The first reduction wheel behind a toy's small motor also drives the next wheel, for 4:1 at each mesh. It runs at up to 2,350 rpm, greased, and should be quiet.

Heights are from the gear's lower face.
- Axle: fixed 2 mm steel pin.
- Motor pinion: acetal, 9 teeth, module 0.5, 20°, profile shift +0.4; centre 11.25 mm away; teeth from -0.6 to 3.6 mm.
- Next wheel: acetal, 40 teeth, same module, shift -0.4; centre 12.5 mm away; from 3.4 to 6.4 mm. It overhangs this gear.
- Housing posts end at -0.2 and 7.0 mm.
- Torque: 4 mN m at most, as a clutch further on slips.
- Required: 200,000 a year.

Both neighbours are acetal, so this gear is PA6: unlike plastics wear less on each other and run more quietly.

The ratios give 36 teeth against the motor's 9, and 10 teeth against the next wheel's 40. Shifts of -0.4 on the wheel and +0.4 on the pinion cancel the neighbours' shifts, so the centres stay at 11.25 and 12.5 mm. The plus shift also thickens the roots of the 10 teeth.

The wheel is 3 mm thick, which leaves 0.4 mm under the overhanging one. The pinion above it is 3.8 mm long and covers that wheel's full face. At 4 mN m its teeth carry 4/2.5 = 1.6 N, so strength is no issue. Overall length is 6.8 mm, with 0.2 mm free at each end.

A recess 1.5 mm deep thins the wheel's web to 1.5 mm, close to the rim's thickness, so it cools evenly and stays round. The bore is 2.1 mm.

The model, in CadQuery:

```python
"""First gear."""

import math
import cadquery as cq


def sin(angle):
    return math.sin(math.radians(angle))


def cos(angle):
    return math.cos(math.radians(angle))


def polar(at, reach, angle):
    return at[0] + reach * cos(angle), at[1] + reach * sin(angle)


THIN_WALL = 1.5
PIN = 2
PIN_RUN = 2.1
MODULE, SHIFT, BACKLASH, FACE = 0.5, 0.4, 0.05, 3
TEETH = [(9, 36), (10, 40), (12, 36)]
PINION_FACES = (4.2, 3.8, 7.8)


def gear_outline(teeth, z=0):
    """Involute teeth of 20 degrees, the first along x. Pinions are shifted out and wheels in, so the centres stay."""
    shift, addendum = (SHIFT, 0.8) if teeth < 17 else (-SHIFT, 1)
    pitch = MODULE * teeth / 2
    base, root, tip = pitch * cos(20), pitch + MODULE * (shift - 1.25), pitch + MODULE * (shift + addendum)
    involute = lambda r: math.sqrt(max((r / base) ** 2 - 1, 0)) - math.acos(min(base / r, 1))
    half = lambda r: math.degrees((math.pi / 2 + 2 * shift * sin(20) / cos(20) - BACKLASH / MODULE) / teeth + involute(pitch) - involute(r))
    radii = [root + (tip - root) * k / 4 for k in range(5)]
    at = lambda r, side, turn: polar((0, 0), r, 360 * turn / teeth + side * half(r))
    outline = cq.Workplane("XY", origin=(0, 0, z)).moveTo(*at(root, -1, 0))
    for k in range(teeth):
        outline = (
            outline
            .spline([at(r, -1, k) for r in radii[1:]], includeCurrent=True)
            .threePointArc(at(tip, 0, k), at(tip, 1, k))
            .spline([at(r, 1, k) for r in radii[-2::-1]], includeCurrent=True)
            .threePointArc(at(root, 0, k + 0.5), at(root, -1, k + 1))
        )
    return outline.close()


stage = 0

wheel, pinion = TEETH[stage][1], TEETH[stage + 1][0]
recess = (
    cq.Workplane("XY")
    .circle(MODULE * wheel / 2 - 2.3)
    .circle(PIN / 2 + THIN_WALL)
    .extrude(FACE - THIN_WALL)
)
gear = (
    gear_outline(wheel)
    .extrude(FACE)
    .union(gear_outline(pinion, FACE).extrude(PINION_FACES[stage + 1]))
    .cut(recess)
    .faces(">Z")
    .workplane(origin=(0, 0, 0))
    .hole(PIN_RUN)
)

result = gear
```
